Floor plate of a 1.1 kg indoor robot; everything is fixed to it. Origin mid-axle, x rearward, in mm. Five a year.

- Wheels: 85 diameter at x 0, inner faces at y ±83.5.
- Motor mounts, which set the wheels' alignment: M3 at (±16.5, ±32) and (±16.5, ±55).
- Other M3 screws: (38.5, ±49), (58.5, ±49), (46.5, ±33), (92.5, ±33), (111, ±20.5), (104, 0), (112.5, 0), and three at 87.5 from (36, 0), straight ahead and 33° each side.
- Sensor sockets rise past the rim, 99.5 from (36, 0).
- A unit 53 square drops through at (69.5, 0). Its two upright discs, 13 across, are centred at (91, −18.4), lying along x, and (51.1, 21.5), lying along y.
- Leads with plugs up to 16 × 5.5 pass at (34, −5), (34, ±19), (−27.5, −10) and (−27.5, 21).
- The castor pushes up with 3 N at x 121.

All the work is in outline and holes, so I rout it from 5 mm acrylic sheet in one set-up. Acrylic insulates, and its thick edge is kind to leads.

A 190 circle about (36, 0) leaves 7.5 from the sensor screws to the rim and 4.5 from the rim to the sockets. The sides are cut back to y ±82, which is 1.5 from the wheels, and the notches end 3 behind them.

The well is 55 × 56, with two notches that clear the discs' rims by 0.75. Two slots, 7 wide, pass the leads with their plugs on. A rib of 4.5 is left between the rear slot and the well.

The castor's 3 N, 79 behind the well's front edge, gives 240 N mm. Over the 108 of width left there, that is about 0.5 MPa.

The motor mounts get close holes of 3.2, because they set the alignment. Other M3 holes are 3.4. Thirteen spare holes of 2.5 complete it.

CAD program (OpenSCAD, mm):

```openscad
// Deck.

$fn = 96;

SIDES = [-1, 1];  // left, right
M3_CLOSE = 3.2;
M3_CLEAR = 3.4;
DECK_D = 190;
DECK_T = 5;
DECK_X = 36;
NOTCH_Y = 82;
NOTCH_X = 45.5;
NOTCH_R = 3;
FRONT_SLOT_X = -27.5;
FRONT_SLOT_L = 54;
SLOT_W = 7;
SLOT_R = 2.5;
REAR_SLOT_X = 34;
REAR_SLOT_L = 44;
SPARE_D = 2.5;
SPARE_HOLES = concat(
    [[-39, 0]],
    [for (p = [[-39, 22.5], [-48.5, 25], [57, 85], [91, 68.5], [92, 48.5], [112, 45]], s = SIDES) [p[0], s * p[1]]]
);
WELL_L = 55;  // the trackball hangs through it
WELL_W = 56;
WELL_R = 3;
SHORT_STUD_Y = 32;
STUD_X = 16.5;
STUD_Y = 55;
STUDS = [for (sy = SIDES, sx = SIDES) [sx * STUD_X, sy * STUD_Y]];
SHORT_STUDS = [for (sy = SIDES, sx = SIDES) [sx * STUD_X, sy * SHORT_STUD_Y]];
SENSOR_ANGLES = [180, 213, 147];  // middle, left, right, about the deck's centre
SENSOR_SCREW_R = 87.5;
BALL_D = 40;
BALL_X = 69.5;
PLATE_SCREW_X = 23;
PLATE_SCREW_Y = 33;
PLATE_SCREWS = [for (sy = SIDES, sx = SIDES) [sx * PLATE_SCREW_X, sy * PLATE_SCREW_Y]];
SEAT_ANGLE = 21;  // below the equator
ROLLER_D = 6;
ROLLER_HALF = 6;
ROLLER_OFF = (BALL_D + ROLLER_D) / 2 * cos(SEAT_ANGLE);
BEARING_W = 3;
SHOULDER_L = 4.9;
BEARING_IN = ROLLER_HALF + SHOULDER_L;
BEARING_OUT = BEARING_IN + BEARING_W;
DISC_D = 13;
DISC_T = 1;
DISC_HUB_L = 4;
DISC_AT = BEARING_OUT + DISC_HUB_L + DISC_T / 2;
DISC_ROOM = 0.75;  // from a disc's rim to the deck
GATES = [[ROLLER_OFF, -DISC_AT, 90], [-DISC_AT, ROLLER_OFF, 0]];  // x, y, angle
FOOT_SCREWS = [104, 112.5];
FAN_HOLES = 20;
SIDE_FAN_X = 48.5;
SIDE_FAN_Y = 45;
ANGLE_SCREW = 4;
ANGLE_SCREWS = [for (sx = SIDES, sy = SIDES) [SIDE_FAN_X + sx * FAN_HOLES / 2, sy * (SIDE_FAN_Y + ANGLE_SCREW)]];
REAR_SCREW = [111, 20.5];
DECK_STUDS = concat(STUDS, SHORT_STUDS);  // close holes, which locate the motor brackets
DECK_SCREWS = concat(
    ANGLE_SCREWS,
    [for (s = SIDES) [REAR_SCREW[0], s * REAR_SCREW[1]]],
    [for (x = FOOT_SCREWS) [x, 0]],
    [for (p = PLATE_SCREWS) [BALL_X + p[0], p[1]]],
    [for (a = SENSOR_ANGLES) [DECK_X + SENSOR_SCREW_R * cos(a), SENSOR_SCREW_R * sin(a)]]
);

module rounded_rect(l, w, r) {
    offset(r = r)
        square([l - 2 * r, w - 2 * r], center = true);
}

module holes(points, d) {
    for (p = points)
        translate(p)
            circle(d = d);
}

module deck_outline() {
    difference() {
        translate([DECK_X, 0])
            circle(d = DECK_D, $fn = 360);
        // wheel notches
        for (s = SIDES)
            translate([NOTCH_X - DECK_D / 2, s * (NOTCH_Y + DECK_D / 4)])
                rounded_rect(DECK_D, DECK_D / 2, NOTCH_R);
    }
}

module deck_openings() {
    translate([BALL_X, 0])
        rounded_rect(WELL_L, WELL_W, WELL_R);
    // notches for the encoder discs
    for (g = GATES)
        translate([BALL_X + g[0], g[1]])
            rotate(g[2])
                rounded_rect(SLOT_W, DISC_D + 2 * DISC_ROOM, SLOT_R);
    translate([FRONT_SLOT_X, 0])
        rounded_rect(SLOT_W, FRONT_SLOT_L, SLOT_R);
    translate([REAR_SLOT_X, 0])
        rounded_rect(SLOT_W, REAR_SLOT_L, SLOT_R);
}

module deck() {
    linear_extrude(height = DECK_T)
        difference() {
            deck_outline();
            deck_openings();
            holes(DECK_SCREWS, M3_CLEAR);
            holes(DECK_STUDS, M3_CLOSE);
            holes(SPARE_HOLES, SPARE_D);
        }
}

deck();
```
